A rocker and two links keep a pair of clamping jaws in step. The rocker turns on this fixed stud.

Requirements, with heights from the face of the supporting plate:

- Plate: steel, 20 mm thick, reachable from both sides before assembly.
- Rocker: plain bush, bore 40 mm, 40 mm long; its lower end runs 6 mm above the plate.
- Links pull on the rocker at a height of 34.5 mm. If one jaw jams, both pull the same way, up to 63 kN in all: as the jaws open, each is driven by a 50 mm piston at 160 bar.
- The rocker must lift off for service and must not creep off in use.
- Free height above the plate: 90 mm.
- Swings by up to a quarter turn with each grip, in dust.
- 60 are needed a year.

The jammed jaw sets the size. The stud is weakest at the top of the collar, 28.5 mm below the links, where the moment is 63 kN × 28.5 mm = 1.80 kN m. On a 40 mm pin that is 286 MPa, and S355 bar of this thickness bears 335 MPa before it yields. A 30 mm pin would see 677 MPa and bend.

At the plate's face the moment is 63 kN × 34.5 mm = 2.17 kN m. The shank alone would see 345 MPa there, which is too much, so the collar must be welded to the plate all round. A 5 mm fillet, 3.5 mm thick at its throat, shares the moment with the 4 mm plug weld behind the shank: 2.17 kN m / (π/4 × (54² × 3.5 + 40² × 4 × 40/54) mm³) = 185 MPa. With 57 MPa of shear that makes 194 MPa, and such welds in S355 bear about 240 MPa. The shank is left with a third of the moment, about 110 MPa.

The stud is turned from bar, pin end first and then the shank. A collar, 54 mm across and 6 mm high, carries the rocker at its height and rests on the plate, where it is welded all round; the 5 mm fillet stays 1 mm clear of the rocker. The 40 mm shank goes 16 mm into the plate. That leaves 4 mm of the hole to be filled with a plug weld from behind.

The pin is 39.98 mm for the bush. A circlip groove starts 40.3 mm above the collar, so the rocker has 0.3 mm of end play and comes off with one pair of pliers. The pin stays unpainted.

The part in FreeCAD (millimetres):

```python
"""Pivot stud."""

import FreeCAD as App
import Part
from FreeCAD import Vector

LEAD_IN = 1
AXLE_PLAY = 0.3
CLIPS = {30: (28.6, 1.5, 1.6), 40: (37.5, 1.75, 1.85), 72: (75, 2.5, 2.65)}  # DIN 471 and 472: groove, ring, groove's width
SLIP = 0.02  # comes off a shaft that is pushed home by hand
LINK_GAP = 6
PLUG_WELD = 4
PIVOT_PIN = 40
PIVOT_COLLAR = 54
PIVOT_L = 40
PIVOT_PLATE_T = 20


def turned(*profile):
    """A profile of (diameter, z), turned about z."""
    points = [Vector(d / 2, 0, z) for d, z in profile]
    face = Part.Face(Part.makePolygon(points + points[:1]))
    return face.revolve(Vector(0, 0, 0), Vector(0, 0, 1), 360)


size = PIVOT_PIN
shank = PIVOT_PIN
shank_l = PIVOT_PLATE_T - PLUG_WELD
collar_d = PIVOT_COLLAR
collar = LINK_GAP
seat = PIVOT_L

d, c, (groove, _, width) = size - SLIP, 2 * LEAD_IN, CLIPS[size]
clip = collar + seat + AXLE_PLAY
tip = clip + LINK_GAP

result = turned((0, -shank_l), (shank - c, -shank_l), (shank, LEAD_IN - shank_l), (shank, 0), (collar_d, 0), (collar_d, collar), (d, collar),
                (d, clip), (groove, clip), (groove, clip + width), (d, clip + width), (d, tip - LEAD_IN), (d - c, tip), (0, tip))
Part.show(result)
```
